A pin stops the motor of a robot's wrist when the power fails, and this part is what it catches. It sits on the motor shaft's 17 mm tail, free to turn, gripped between two friction rings of 17.2 mm bore and 24 mm outside. They let it slip at 0.23 N m.

The pin stands parallel to the shaft at radius 21 mm. Its body is 5.9 mm thick and ends in a 2 mm tip. With power on, the body waits 0.8 mm below this part and only the tip reaches past, which must run clear. Without power the body rises by 2.5 mm and has to block the full thickness.

The gear ratio is 101, and the joint may move 1° at most before the pin meets a stop. The motor can be turning at 3,030 rpm at that moment. Low inertia matters. Quantity: 15,000 a year.

One degree at the joint is 101° at the motor. Three arms, 120° apart, would be too few; four give 90°, or 0.89° at the joint.

The arms end at radius 19.5 mm. That clears the pin's tip by 0.5 mm, and still overlaps the risen body by 1.45 mm. At 1.5 mm thick, the star lies within the 1.7 mm that the body rises past its underside.

A catch at speed is a blow, so the arms should spring. They taper from 5.5 mm at the root to 2 mm at the tip, which spreads the bending and keeps weight off the outside. Their roots have 4 mm fillets, and the tips are rounded.

The ring between them is 24 mm across, to match the friction rings, with a 17.2 mm bore that turns freely on the shaft. The flat outline is blanked from hardened spring steel strip, then tumbled so that no burr cuts the friction rings, and blackened.

CAD program (OpenSCAD, mm):

```openscad
// Small brake star.

$fn = 96;

// The star itself is drawn on the shaft's axis, with its underside at z = 0.
// Motor, shaft and bearings
tail_r = 8.5;
// Brake, encoders and board
pin_r = 21;
pin_angle = 110;
star_root = 12;

STAR_T = 1.5;
PIN_TIP = 2;
STAR_ARMS = 4;
ARM_ROOT = 5.5;
ARM_TIP = 2;
ARM_FILLET = 4;
ARM_CLEAR = 0.5;

star_r = pin_r - PIN_TIP / 2 - ARM_CLEAR;
eps = 0.01;

module arm() {
    polygon([
        [0, -ARM_ROOT / 2],
        [star_root - 1, -ARM_ROOT / 2],
        [star_r, -ARM_TIP / 2],
        [star_r, ARM_TIP / 2],
        [star_root - 1, ARM_ROOT / 2],
        [0, ARM_ROOT / 2]
    ]);
}

module flat() {
    // Rounded arm tips
    offset(r = STAR_T / 2) offset(delta = -STAR_T / 2)
        // Fillets between the arms and the root circle
        offset(r = -ARM_FILLET) offset(delta = ARM_FILLET) {
            for (i = [0 : STAR_ARMS - 1])
                rotate(pin_angle + 180 / STAR_ARMS + i * 360 / STAR_ARMS)
                    arm();
            circle(r = star_root);
        }
}

difference() {
    linear_extrude(height = STAR_T)
        flat();
    translate([0, 0, -eps])
        cylinder(r = tail_r + 0.1, h = STAR_T + 2 * eps);
}
```
